This part carries butane from a cartridge's stem, past a needle valve, to a torch's jet. Datum: cartridge axis, z up, x back; the inlet boss bolts on at z = 12.

- Inlet boss: 2 mm dowels, 1.5 mm high, at radius 6.8 mm, 90° and 295° from x; M2 screws at radius 8 mm, 55° and 235°, reaching z 15.5. It clamps an 8 mm seal.
- The 4 mm cartridge stem must be stopped at z 12.6.
- Spindle on x at z 32: M6 × 0.5 thread, x 14.6 to 22.7; O-ring in a 5 mm bore ahead of it; 7.5 mm collar behind. A soft seat presses into the same bore, its face at x 6.2.
- Stop pin, 2 × 10 mm, crosswise at x 27.75, z 35.35.
- Jet holder: M8 × 0.75 with a 6 × 1.5 O-ring. Its axis passes (−48, 51.5), falling 12° backwards; its hexagon seats 30 mm back from there.
- Igniter's 4.5 mm cap earths on the body 47 mm back, 15.5 mm below that axis.
- 6 bar; 300,000 a year.

Gas must turn two corners without a leak, and the jet holder, spindle and stem all need true seats in one piece. Die-cast zinc gives the branched shape; the bores, passages and threads are then cut in a jig. Tumbling takes off the outer burrs but can't reach those where the passages cross, and one that came loose ahead of the seat could hold the valve open. Thermal deburring burns these off, and the body is then washed.

Every passage is straight and starts at an open face, so none needs a plug. The 2.5 mm hole rises from the flange. The 3 mm hole in the sloping arm is drilled through the nose's own mouth, at 25° to the barrel, and breaks into the chamber behind the seat.

The 8 mm leg, 10 mm barrel and 12 mm nose are thick for zinc if cast solid: pores form inside, and cutting opens them. So pins in the die must core the barrel and nose, about 0.3 mm a side under their finished bores. The leg and arm are still drilled from solid, so every finished body is leak-tested with air at 6 bar. At 6 bar the nose's 8.5 mm seal bore is the widest pressurised one, and its hoop stress is 0.6 × (36 + 18) / (36 − 18) = 1.8 MPa.

A shallow socket in the flange stops the stem at z 12.6. A side boss gives the stop pin its full 10 mm length, and a short cast pad meets the igniter's cap.

The model, in FreeCAD:

```python
"""Valve body."""

import FreeCAD as App
import Part
from FreeCAD import Vector
from math import cos, radians, sin, tan

TILT = 12
BURNER = App.Placement(Vector(-48, 0, 51.5), App.Rotation(Vector(0, 1, 0), TILT))
VALVE_Z = 32
DRAFT = 1
POINT = 1 / tan(radians(59))  # height of a drill's point over its radius
BOSS_SCREW = (2, 12, 3.5, 1.3)
PIN_D = 2
PIN_L = 10
IGNITER_W = -15.5
IGNITER_CAP_D = 4.5
PAD_U = 47
RIM_Z = 7.5
PEDESTAL_Z = RIM_Z + 0.5
CAN_STEM_H = 6.2
STEM_PRESS = 1.6
SHOULDER_Z = PEDESTAL_Z + CAN_STEM_H - STEM_PRESS
STEM_HOLE = 4.3
LOBE_ANGLE = 55
DOWELS, DOWEL_R, DOWEL_D, DOWEL_H = (35, 240), 6.8, 2, 1.5  # angles: they centre the boss on the flange, one way only
FLANGE_Z, FLANGE_D = 12, 22
BOSS_SCREW_R = 8
BARREL_D, BARREL_MOUTH, BARREL_END, LEG_D = 10, 8, 30, 8
PASSAGE_D, CROSS_D, SEAL_BORE = 2.5, 3, 5
SPINDLE_D, SPINDLE_PITCH, SPINDLE_TURNS = 6, 0.5, 2.5
CHAMBER_X, TAP_X, THREAD_END = 2.6, 14.6, 22.7
FLOOR_X, CROSS_X = CHAMBER_X - POINT * (SEAL_BORE - 0.2 - CROSS_D) / 2, 0.5
MOUTH_X = THREAD_END + POINT * (BARREL_MOUTH - SPINDLE_D) / 2
ARM_FROM, ARM_ANGLE, ARM_L = Vector(9.3, 0, VALVE_Z + 2), 25, 19
ARM = App.Placement(ARM_FROM, App.Rotation(90, 0, ARM_ANGLE - 90))
NOSE_U = 30
NOSE_D = 12
NOSE_DEEP = 13
NOSE_THREAD = 8
NOSE_SEAL_D = 8.5
NOSE_SEAL_L = 2
NOSE_TAP, NOSE_TAP_DRILL, NOSE_LEAD_IN = NOSE_DEEP - 1.2, 7.2, 0.4
GROOVE_W = 1.3
STEM_D = 4.5
COLLAR_X = THREAD_END + GROOVE_W
COLLAR_L = 1.5
STOP_X, STOP_Z = COLLAR_X + COLLAR_L + SPINDLE_TURNS * SPINDLE_PITCH + PIN_D / 2, VALVE_Z + (STEM_D + PIN_D) / 2 + 0.1


def polar(r, angle):
    return r * cos(radians(angle)), r * sin(radians(angle))


def round_body(*points, axis="X", placement=App.Placement()):
    """A solid of revolution through (station, radius) points; the outline closes along the axis."""
    points = list(dict.fromkeys([(points[0][0], 0), *points, (points[-1][0], 0)]))
    if axis == "X":
        outline, direction = [Vector(s, 0, r) for s, r in points], Vector(1, 0, 0)
    else:
        outline, direction = [Vector(r, 0, s) for s, r in points], Vector(0, 0, 1)
    face = Part.Face(Part.makePolygon(outline + outline[:1]))
    body = face.revolve(Vector(0, 0, 0), direction, 360)
    body.Placement = placement
    return body


def beside(u, w):
    """A burner point as (x, z)."""
    point = BURNER.multVec(Vector(u, 0, w))
    return point.x, point.z


def flange_sockets():
    """The shoulder that presses the cartridge's stem down, and the holes for the boss's dowels."""
    sockets = [round_body((FLANGE_Z, STEM_HOLE / 2 + 0.2), (SHOULDER_Z, STEM_HOLE / 2), axis="Z")]
    dowel = round_body((FLANGE_Z, DOWEL_D / 2 + 0.07), (FLANGE_Z + DOWEL_H + 0.4, DOWEL_D / 2), axis="Z")
    for angle in DOWELS:
        sockets.append(dowel.translated(Vector(*polar(DOWEL_R, LOBE_ANGLE + angle), 0)))
    return sockets


def valve_casting():
    """Flange, leg, barrel, arm and nose."""
    leg, nose_top = LEG_D / 2, beside(NOSE_U, NOSE_D / 2)
    flange = round_body((FLANGE_Z, FLANGE_D / 2), (FLANGE_Z + 3, FLANGE_D / 2), (FLANGE_Z + 4.5, leg + 1.2), (FLANGE_Z + 6, leg), (VALVE_Z + leg, leg), axis="Z")
    barrel = round_body((1, leg - 1), (CHAMBER_X + 2.5, BARREL_D / 2), (BARREL_END, BARREL_D / 2))
    arm = round_body((-2, leg - 0.1), (ARM_L, leg - 0.1), axis="Z", placement=ARM)
    nose = round_body((NOSE_U, NOSE_D / 2), (NOSE_U + NOSE_DEEP, NOSE_D / 2), (NOSE_U + NOSE_DEEP + 4, 1.5), placement=BURNER)
    igniter_pad = round_body((PAD_U, IGNITER_CAP_D / 2), (PAD_U + 5, IGNITER_CAP_D / 2),
                             placement=BURNER * App.Placement(Vector(0, 0, IGNITER_W), App.Rotation()))
    # boss for the stop pin
    stop_r, stop_at = BARREL_END - STOP_X - 0.05, Vector(STOP_X, 0, STOP_Z)
    stop_end_r = stop_r - PIN_L / 2 * tan(radians(DRAFT))
    stop_boss = Part.makeCone(stop_r, stop_end_r, PIN_L / 2, stop_at, Vector(0, -1, 0)).fuse(
        Part.makeCone(stop_r, stop_end_r, PIN_L / 2, stop_at, Vector(0, 1, 0))
    )
    # web
    web_points = [(0, FLANGE_Z + 2), (FLANGE_D / 2 - 2, FLANGE_Z + 2), (0, VALVE_Z - 5), (0, FLANGE_Z + 2)]
    web = Part.Face(Part.makePolygon([Vector(x, -1, z) for x, z in web_points])).extrude(Vector(0, 2, 0))
    # pad for the gate
    gate_pad = Part.makeBox(5, 2, 3, Vector(nose_top[0] + 3 - 5 / 2, -1, nose_top[1] - 1.4 - 3 / 2))
    casting = flange
    for body in (barrel.translated(Vector(0, 0, VALVE_Z)), arm, nose, igniter_pad, stop_boss, web, gate_pad):
        casting = casting.fuse(body)
    for socket in flange_sockets():
        casting = casting.cut(socket)
    return casting


cross, seal, tap, nose = CROSS_D / 2, SEAL_BORE / 2, (SPINDLE_D - SPINDLE_PITCH) / 2, NOSE_TAP_DRILL / 2
passage = round_body((FLANGE_Z, PASSAGE_D / 2), (VALVE_Z + 1, PASSAGE_D / 2), (VALVE_Z + 1 + POINT * PASSAGE_D / 2, 0), axis="Z")
barrel_bore = round_body((CROSS_X - POINT * cross, 0), (CROSS_X, cross), (FLOOR_X, cross), (CHAMBER_X, seal - 0.1), (CHAMBER_X + 0.5, seal - 0.1), (CHAMBER_X + 0.5, seal),
                         (TAP_X - 1.2, seal), (TAP_X - 1, tap), (TAP_X, tap),
                         (TAP_X, SPINDLE_D / 2), (THREAD_END, SPINDLE_D / 2), (MOUTH_X, BARREL_MOUTH / 2), (BARREL_END, BARREL_MOUTH / 2))
nose_bore = round_body((0, NOSE_SEAL_D / 2 + NOSE_LEAD_IN), (NOSE_LEAD_IN, NOSE_SEAL_D / 2), (NOSE_SEAL_L, NOSE_SEAL_D / 2), (NOSE_SEAL_L + 0.15, NOSE_THREAD / 2),
                       (NOSE_TAP, NOSE_THREAD / 2), (NOSE_TAP, nose), (NOSE_DEEP, nose), (NOSE_DEEP + POINT * nose, 0),
                       placement=BURNER * App.Placement(Vector(NOSE_U, 0, 0), App.Rotation()))
seam_turn = App.Placement(Vector(0, 0, 0), App.Rotation(Vector(0, 0, 1), -45))
arm_bore = round_body((-POINT * cross, 0), (0, cross), (ARM_L, cross), axis="Z", placement=ARM * seam_turn)
stop_hole = Part.makeCylinder(PIN_D / 2, 2 * PIN_L, Vector(STOP_X, -PIN_L, STOP_Z), Vector(0, 1, 0))
screw_holes = [
    Part.makeCylinder(BOSS_SCREW[0] / 2, 6, Vector(*polar(BOSS_SCREW_R, angle), FLANGE_Z))
    for angle in (LOBE_ANGLE, LOBE_ANGLE + 180)
]

result = valve_casting()
for hole in (passage, barrel_bore.translated(Vector(0, 0, VALVE_Z)), nose_bore, arm_bore, stop_hole, *screw_holes):
    result = result.cut(hole)
result = result.removeSplitter()
Part.show(result)
```
